This piston turns air pressure into a sideways push on two rollers, which close a gripper's jaws. Take z = 0 at its underside when it rests at home.

- **Bore:** 16 mm, aluminium, whose wall steel must not touch. The seal is a 16 x 10 mm lip seal for a 3 mm groove.
- **Guides:** a plastic ring, 12.2 mm bore and 2.5 mm high, lies on the piston under the return spring. A fixed bush, 12.03 mm bore, spans z = 31.7 to 37.7. Air above the piston must escape past it.
- **Rollers:** 10 mm across, 7 mm wide. Their axes must move from x = ±5.74, z = 44.9 to x = ±9.98, z = 44.5.
- **Travel:** 14.5 mm at most.
- **Forces:** 121 N of air thrust at 6 bar, 141 N at 7 bar, against 17 N of spring and 5 N of drag. Each roller needs 140 N outward.

It cycles 3 million times between overhauls, and its mass counts. Quantity: 800 a year.

The rollers must move 4.24 mm outward within 14.5 mm of travel. A wedge with a 17.5° half angle does it in 13.1 mm. At full stroke it presses each roller with 99 / (2 x 0.301) = 165 N, of which 157 N acts outward.

There the flank is only 5.9 mm wide, and the line pressure reaches about 500 MPa at 7 bar. I therefore choose 100Cr6, turned, milled to two flat flanks, hardened at the wedge, and ground on flanks and stem.

The lands are 15.6 mm across and, when centred, stand 0.2 mm clear of the bore all round. Guiding is left to the ring, on a 12.17 mm seat, and to the 11.97 mm stem in its bush.

A flat 0.6 mm deep along the stem vents the upper room. It faces square to the rollers' push, so it takes nothing from the loaded side. A 7 mm hole, 26 mm deep from below, saves about 8 g.

The model, in CadQuery:

```python
"""Piston."""

from math import cos, radians, sin, tan
import cadquery as cq

SHANK_LENGTH = 40
FLOOR_Z = 10.5
PIVOT_X, PIVOT_HEIGHT = 9.2, 31
OPEN_ANGLE = 15
ROLLER_X, ROLLER_Z = 0.7, -16
ROLLER_D = 10
PISTON_D, PISTON_HEIGHT, PISTON_CHAMFER = 15.6, 5, 0.3
GROOVE_D, GROOVE_Z, GROOVE_WIDTH = 10, 1, 3  # housing of a 16 x 10 pneumatic lip seal
RING_SEAT_D, STEM_D = 12.17, 11.97
WEDGE_ANGLE = 17.5  # each flat flank bears on its roller along a line, and both rollers keep the wedge square
NOSE_Z, NOSE_CHAMFER = 44.5, 0.5
VENT_Z, VENT_DEPTH = 15, 0.6  # flat that vents the room above the piston past the bush, square to the side load
HOLLOW_D, HOLLOW_DEPTH = 7, 26
DRILL_POINT = 118
RING_HEIGHT = 2.5
PIVOT_Z = SHANK_LENGTH + PIVOT_HEIGHT


def on_jaw(x, z, angle=OPEN_ANGLE):
    """Where a point of the right jaw lies in the gripper, with the jaw opened by angle."""
    a = radians(angle)
    return PIVOT_X + x * cos(a) + z * sin(a), PIVOT_Z - x * sin(a) + z * cos(a)


def apex_z(angle):
    """Height of the wedge's apex when it touches the rollers of jaws opened by angle."""
    x, z = on_jaw(ROLLER_X, ROLLER_Z, angle)
    return z + (x * cos(radians(WEDGE_ANGLE)) - ROLLER_D / 2) / sin(radians(WEDGE_ANGLE))


APEX_Z = apex_z(OPEN_ANGLE) - FLOOR_Z

seat_z = PISTON_HEIGHT + RING_HEIGHT
piston = (
    cq.Workplane("XZ")
    .polyline([
        (HOLLOW_D / 2, 0),
        (PISTON_D / 2 - PISTON_CHAMFER, 0), (PISTON_D / 2, PISTON_CHAMFER),
        (PISTON_D / 2, GROOVE_Z), (GROOVE_D / 2, GROOVE_Z),
        (GROOVE_D / 2, GROOVE_Z + GROOVE_WIDTH), (PISTON_D / 2, GROOVE_Z + GROOVE_WIDTH),
        (PISTON_D / 2, PISTON_HEIGHT - PISTON_CHAMFER), (PISTON_D / 2 - PISTON_CHAMFER, PISTON_HEIGHT),
        (RING_SEAT_D / 2, PISTON_HEIGHT), (RING_SEAT_D / 2, seat_z),
        (STEM_D / 2, seat_z),
        (STEM_D / 2, NOSE_Z - NOSE_CHAMFER), (STEM_D / 2 - NOSE_CHAMFER, NOSE_Z),
        (0, NOSE_Z),
        (0, HOLLOW_DEPTH + HOLLOW_D / 2 / tan(radians(DRILL_POINT / 2))),
        (HOLLOW_D / 2, HOLLOW_DEPTH),
    ])
    .close()
    .revolve(360, (0, 0), (0, 1))
)

# the wedge's two flanks
flank = (
    cq.Workplane("XZ")
    .polyline([(0, APEX_Z), (STEM_D, APEX_Z), (STEM_D, APEX_Z - STEM_D / tan(radians(WEDGE_ANGLE)))])
    .close()
    .extrude(STEM_D, both=True)
)
piston = piston.cut(flank).cut(flank.mirror("YZ"))

# vent flat
vent = (
    cq.Workplane("XY", origin=(0, STEM_D / 2, VENT_Z))
    .rect(STEM_D, 2 * VENT_DEPTH)
    .extrude(NOSE_Z)
)

result = piston.cut(vent)
```
